Design the housing over a gas regulator's range spring, 1,000 a year. It stays dry, at −26 to 74 °C, and its inside must stay at ambient pressure.

Heights are from its seat, the top of a 57 mm clamp ring.

- Clamp nut, fitted from above: presses down at 5 mm with 22 kN. Thread core 62.4 mm, upper bore 54.1 mm, top at 10 mm.
- Diaphragm plate: 39 mm flange, top at 3 mm, may rise 0.5 mm, then pushes with up to 2 kN.
- Spring and its 26.7 mm button: work below 47 mm.
- Stem bush: 14.04 mm shank, 19 mm flange, pushed up against the housing at 50 mm with 890 N.
- Knob: its skirt, 35.4 mm inside, dips to 43.8 mm.

Some tools hold the regulator in a 3 mm panel instead, by an M42×1 nut passed over the top with the knob off.

Nuts and knob fit from above, so the outside shrinks upwards. The 61.5 mm flange passes the clamp nut's 62.4 mm core, and a 1 mm skirt under it centres the housing on the clamp ring.

A 53.5 mm step rises through the nut to 12 mm, 2 mm above the nut's top, so a panel rests on the step. The M42×1 thread starts at 14 mm, inside the 3 mm panel's thickness, so the panel nut can clamp it. The barrel above is 40.5 mm and passes that nut's 40.9 mm core. At the top a 31 mm neck leaves room for the knob's skirt.

Inside, a 40 mm recess 3.5 mm deep stops the plate after 0.5 mm. The 27 mm bore guides the spring button. The bush enters from below, so the spring seats its flange. The 5.5 mm roof shears at 890 / (π × 19 × 5.5) = 2.7 MPa.

A 2 mm vent opens above the thread. Two flats, 37 mm apart, take a spanner. Being dry, it is turned from free-cutting 303.

The model, in build123d:

```python
"""Bonnet."""

from collections import namedtuple
from build123d import *

Thread = namedtuple("Thread", "d pitch lo hi relief", defaults=[None])
OVERTRAVEL = 0.5
DIAPHRAGM_D = 57
BONNET_Z, BONNET_H, BONNET_D, FLANGE_T, STEP_D, STEP_H, NECK_D = 48, 55.5, 40.5, 5, 53.5, 12, 31
BONNET_FLATS, BONNET_FLAT_Z = 37, 32.5
PANEL_THREAD = Thread(42, 1, 14, 26, 40.4)  # takes a panel nut M42 x 1, whose core of 40.9 passes the barrel
BONNET_BORE, CEILING, VENT_D, VENT_Z = 27, 50, 2, 29
PLATE_FLANGE = 39
SPRING_Z = 51
BUSH_D = 14


def half_section(*corners):
    """Sketch to revolve, through (diameter, z). A third number rounds that corner, or chamfers it if negative."""
    with BuildSketch(Plane.XZ) as sketch:
        Polygon(*[(d / 2, z) for d, z, *_ in corners], align=None)
        for d, z, size in (c for c in corners if len(c) == 3):
            corner = sketch.vertices().sort_by_distance((d / 2, z))[0]
            (fillet if size > 0 else chamfer)(corner, abs(size))
    return sketch.sketch.face()


def flats(across, z, height, count=2, turn=0):
    """What a cutter takes off to leave spanner flats."""
    with BuildPart() as cut:
        with Locations((0, 0, z)), PolarLocations(across / 2, count, turn):
            Box(10, across, height, align=(Align.MIN, Align.CENTER, Align.MIN))
    return cut.part


t, nest, stop = PANEL_THREAD, DIAPHRAGM_D + 0.2, SPRING_Z + OVERTRAVEL - BONNET_Z
with BuildPart() as bonnet:
    revolve(half_section(
        (nest, -1), (61.5, -1, -0.3), (61.5, FLANGE_T, -0.3), (STEP_D, FLANGE_T), (STEP_D, STEP_H, -1),
        (t.relief, STEP_H), (t.relief, t.lo), (t.d, t.lo), (t.d, t.hi - 0.5), (BONNET_D, t.hi), (BONNET_D, 42),
        (NECK_D, 44.5), (NECK_D, BONNET_H, -1), (BUSH_D, BONNET_H), (BUSH_D, CEILING, -0.5), (BONNET_BORE, CEILING),
        (BONNET_BORE, stop, -0.3), (PLATE_FLANGE + 1, stop), (PLATE_FLANGE + 1, 0), (nest, 0)))
    add(flats(BONNET_FLATS, BONNET_FLAT_Z, 15), mode=Mode.SUBTRACT)
    with Locations(Pos(0, BONNET_D / 2, VENT_Z) * Rot(-90, 0, 0)):  # vent
        Hole(VENT_D / 2, 9)

result = bonnet.part
```
